Six identical pillars hold two decks of a small quadcopter 30 mm apart. Design the pillar.

At each end an M3 x 8 button-head screw comes through a 2 mm deck plate into the pillar. The upper deck carries 0.33 kg, which weighs 27 N at full thrust. Assume that two pillars take all of it.

The tightest spot is at the nose: the face of a cross bar lies 3.0 mm from the pillar's axis. At the tail a soft antenna holder is pushed over two of the pillars and will be moulded to suit your outside. Each pillar is held by hand while its first screw is driven.

The craft flies outdoors and crashes often; low mass matters. Quantity: 2,400 a year.

Thrust hardly loads the pillar. At 13.5 N each, the tapped section of 12.6 mm² sees about 1 MPa. A crash loads it far more. If the 0.33 kg stops sideways at, say, 100 g, it pushes with 324 N, or 162 N on each of two pillars. Held at both ends, a pillar then bends with 162 x 15 = 2,430 N mm, and its tapped section of 10.7 mm³ sees about 228 MPa, just under the 240 MPa at which 6061-T6 yields. A harder crash can bend a pillar, which must then be replaced. The screw and the room set the diameter: 5 mm leaves 1 mm of wall round an M3 thread and 0.5 mm to the cross bar, while 6 mm would touch it.

Each screw reaches 6 mm into the pillar. I tap 7.5 mm deep and drill 9.5, so the screw can't bottom before the deck is tight and the tap has room for chips. About 10 mm in the middle stays solid.

6061-T6 aluminium is light, turns well and is strong enough at these stresses. The pillar is a round bar with a hole in each end, so it comes off the lathe complete, faced to 30 mm. It needs a knurl, so that fingers can hold it against the first screw; on a smooth 5 mm bar they slip. The knurl is straight, of 0.5 mm pitch, and is rolled on the same lathe into the solid 10 mm in the middle, clear of the threads. It measures 5.2 mm across its crests, which still leaves 0.4 mm to the cross bar, and its ends slope so that the soft holder can slide over them. A 0.3 mm chamfer at each end takes off the burr, lets the pillar sit flat on the deck and leads it into the soft holder.

The part in FreeCAD (millimetres):

```python
"""Upright standoff, with a straight knurl round its middle."""

import math
import FreeCAD as App
import Part
from FreeCAD import Vector

POST_L = 30
POST_D, POST_TAP, POST_DRILL, POST_EDGE, M3_CORE = 5, 7.5, 9.5, 0.3, 2.5
KNURL_D, KNURL_L, KNURL_TEETH, KNURL_DEPTH = 5.2, 10, 32, 0.22  # 0.5 mm pitch, rolled into the 5 mm bar


def lathe_section(points):
    """The half section (radius, z) of a round piece."""
    corners = [Vector(x, 0, z) for x, z in points]
    return Part.Face(Part.makePolygon(corners + corners[:1]))


def drill_point(d):
    return d / 2 / math.tan(math.radians(70))


def tapped_end(tap, drill):
    """The half section of a blind M3 hole, from its point to its mouth."""
    return [(0, drill + drill_point(M3_CORE)), (M3_CORE / 2, drill), (M3_CORE / 2, tap), (1.5, tap), (1.5, 0)]


length = POST_L

start, rise = (length - KNURL_L) / 2, (KNURL_D - POST_D) / 2

end = tapped_end(POST_TAP, POST_DRILL) + [(POST_D / 2 - POST_EDGE, 0), (POST_D / 2, POST_EDGE), (POST_D / 2, start + rise), (KNURL_D / 2, start + 2 * rise)]
section = lathe_section(end + [(x, length - z) for x, z in reversed(end)])
post = section.revolve(Vector(0, 0, 0), Vector(0, 0, 1), 360)

# the knurl's grooves
r = KNURL_D / 2
corners = [
    Vector(r + KNURL_DEPTH, 0, start),
    Vector(r, KNURL_DEPTH, start),
    Vector(r - KNURL_DEPTH, 0, start),
    Vector(r, -KNURL_DEPTH, start),
]
groove = Part.Face(Part.makePolygon(corners + corners[:1])).extrude(Vector(0, 0, KNURL_L))
grooves = [groove.rotated(Vector(0, 0, 0), Vector(0, 0, 1), i * 360 / KNURL_TEETH) for i in range(KNURL_TEETH)]
post = post.cut(grooves)

result = post
Part.show(result)
```
